Lift levers and guide links in an adjustable bed swing on M10 bolts, and each needs a hard, round surface to turn on while its bolt is drawn up to 30 N·m. The swinging plate is 4 mm thick and carries a stock flanged bush with a 14 mm bore and a 1 mm flange; it must stay free, with about 1 mm of float on each side, between the two faces that the bolt clamps. A blocked motor can put about 3,250 N across one pivot, the movement is slow and less than a quarter turn, and at ten to a bed we use 200,000 a year.

I make it a plain sleeve that is clamped by the bolt, so the bolt can be fully tight while the plate still swings. Plate and flange take 5 mm. With 1 mm of float at each side, the length is 7 mm.

The bush is a stock size, so the running play has to come off the sleeve. Tube of 14 mm is ground to 13.8. The bore of 10.4 mm clears the bolt.

That leaves a wall of 1.7 mm and 64.6 mm² of end face. A torque of 30 N·m on M10 gives roughly 15 kN, hence 232 MPa, which calls for S355 (yield 355) and not a softer tube.

At this number the work must be simple: saw, tumble off the burrs, grind centreless, zinc plate. There is no shoulder or groove, and either end can go in first.

CAD program (FreeCAD, mm):

```python
"""Short journal."""

import FreeCAD as App
import Part
from FreeCAD import Vector

SLEEVE = (14, 1.8)
ARM_T = 4
FLOAT = 1
BUSH_BORE = 14
FLANGE_T = 1
JOURNAL_D = BUSH_BORE - 0.2  # ground from the sleeve's tube; its nut is drawn to 30 N m
SHORT_JOURNAL = FLANGE_T + ARM_T + 2 * FLOAT

length = SHORT_JOURNAL

base = Vector(0, 0, -length / 2)
outer = Part.makeCylinder(JOURNAL_D / 2, length, base)
bore = Part.makeCylinder(SLEEVE[0] / 2 - SLEEVE[1], length, base)

result = outer.cut(bore)
Part.show(result)
```
